- Two of these hang face to face under each of three breaker poles and hold the pivot of a crank between them. One piece should serve on either side.
- Datum: the pivot's axis and the cheek's inner face, 22.5 mm from the crank's middle.
- The pivot is a 16 mm pin. The pair carries 2,080 N downward and, at the same time, 630 N sideways along the cheeks, from the crank's link and its drive bar.
- The steel roof's underside is 77 mm above. Two M10 bolts that also hold the pole pass up through it, 30 mm to each side and 22.5 mm outward from the inner face.
- At the middle pole, two 10 mm stop pins end the crank's swing, 30.4 mm to each side and 29 mm below.
- A 10 mm pin with a 14 mm head must go in from outside after hanging, 55.9 mm above the pivot.
- Springs pass 62 mm below the pivot.
- Dry box, −40 to +40 °C; 3,600 a year.

Since the pole's own bolts are there to hang from, a folded bracket needs no further fixings. I laser-cut it from 4 mm S235, fold one flange against the roof, and ream the pin holes after that.

Each cheek takes 1,040 N downward, about 20.5 mm from its bolts, and 315 N sideways, 77 mm below the roof. The bolts stand 60 mm apart, so the sideways force adds 315 × 77 / 60 = 404 N to the 520 N on one of them. Beside that bolt's hole 31 mm of its half of the flange remain, which bend at 924 × 20.5 / (31 × 4² / 6) = 229 MPa. That is barely under the 235 MPa of S235 and leaves nothing for the blow of each closing. Before it is made, the cheek must change to S355 of the same 4 mm, which yields at 355 MPa.

A notch 24 mm wide runs from 42 mm above the pivot up through the fold. The rod's pin goes in there.

The stop holes lie evenly to left and right, so the same cheek fits front and rear when turned round. All six have them, although only the middle pole uses them. The plate ends 42 mm below the pivot, 13 mm past the stop pins' centres and clear of the springs.

CAD program (CadQuery, mm):

```python
"""Crank cheek. Hangs from two of the pole's bolts; z = 0 is its inner face."""

import math
import cadquery as cq


def polar(radius, angle, centre=(0, 0)):
    return (centre[0] + radius * math.cos(math.radians(angle)), centre[1] + radius * math.sin(math.radians(angle)))


def aside(offset, radius):
    return math.degrees(math.asin(offset / radius))


def corners(x, y):
    return [(i * x, j * y) for i in (-1, 1) for j in (-1, 1)]


def beside_arm(hub, end, length, radius, pin):
    """The angle from a tapered arm's middle line to a pin at that radius which touches its flank."""
    return aside(hub + pin / 2, radius) - aside(hub - end, length)


BOX_TOP = 215
WALL = 3
ROOF = BOX_TOP - WALL
BASE_BOLTS = corners(30, 45)
PIVOT_Z = 135
PIVOT_D = 16
PIN_D = 10
SWING, OVERSHOOT = 36, 5  # from the latch to the open stop, and to the one beyond
BAR_ARM, BAR_ANGLE, KNEE_ARM, KNEE_ANGLE, LINK_L = 60, (SWING - OVERSHOOT) / 2 - 90, 22, 76, 35
HUB_R = 17
EYE_R = 11
CHEEK_T, CHEEK_Y, CHEEK_W, CHEEK_REACH = 4, 26.5, 84, 57
KNEE = polar(KNEE_ARM, KNEE_ANGLE)
WRIST = KNEE[1] + math.sqrt(LINK_L**2 - KNEE[0] ** 2)
STOP_R = 42
STOP_ANGLE = 90 + BAR_ANGLE + OVERSHOOT + beside_arm(HUB_R, EYE_R, BAR_ARM, STOP_R, PIN_D)
CRANK_STOPS = [polar(STOP_R, -90 + s * STOP_ANGLE) for s in (-1, 1)]

top, inner = ROOF - PIVOT_Z, CHEEK_Y - CHEEK_T
reach = CHEEK_REACH - inner

cheek = (
    cq.Workplane("YZ", origin=(-CHEEK_W / 2, 0, 0))
    .moveTo(-42, 0)
    .lineTo(top - 2 * CHEEK_T, 0)
    .tangentArcPoint((top, 2 * CHEEK_T), relative=False)
    .lineTo(top, reach)
    .lineTo(top - CHEEK_T, reach)
    .lineTo(top - CHEEK_T, 2 * CHEEK_T)
    .tangentArcPoint((top - 2 * CHEEK_T, CHEEK_T), relative=False)
    .lineTo(-42, CHEEK_T)
    .close()
    .extrude(CHEEK_W)
    .edges("|Z")
    .edges("<Y")
    .fillet(8)
)

# to put in the rod's pin
notch = (
    cq.Workplane("XY")
    .moveTo(-12, WRIST - 14)
    .lineTo(12, WRIST - 14)
    .lineTo(12, top)
    .lineTo(-12, top)
    .close()
    .extrude(12)
    .edges("|Z")
    .edges("<Y")
    .fillet(6)
)

result = (
    cheek.cut(notch)
    .copyWorkplane(cq.Workplane("XY", origin=(0, 0, CHEEK_T)))
    .pushPoints([(0, 0)])
    .hole(PIVOT_D)
    .copyWorkplane(cq.Workplane("XY", origin=(0, 0, CHEEK_T)))
    .pushPoints(CRANK_STOPS)
    .hole(PIN_D)
    .copyWorkplane(cq.Workplane("XZ"))
    .pushPoints([(x, y - inner) for x, y in BASE_BOLTS if y > 0])
    .hole(11)
)
```
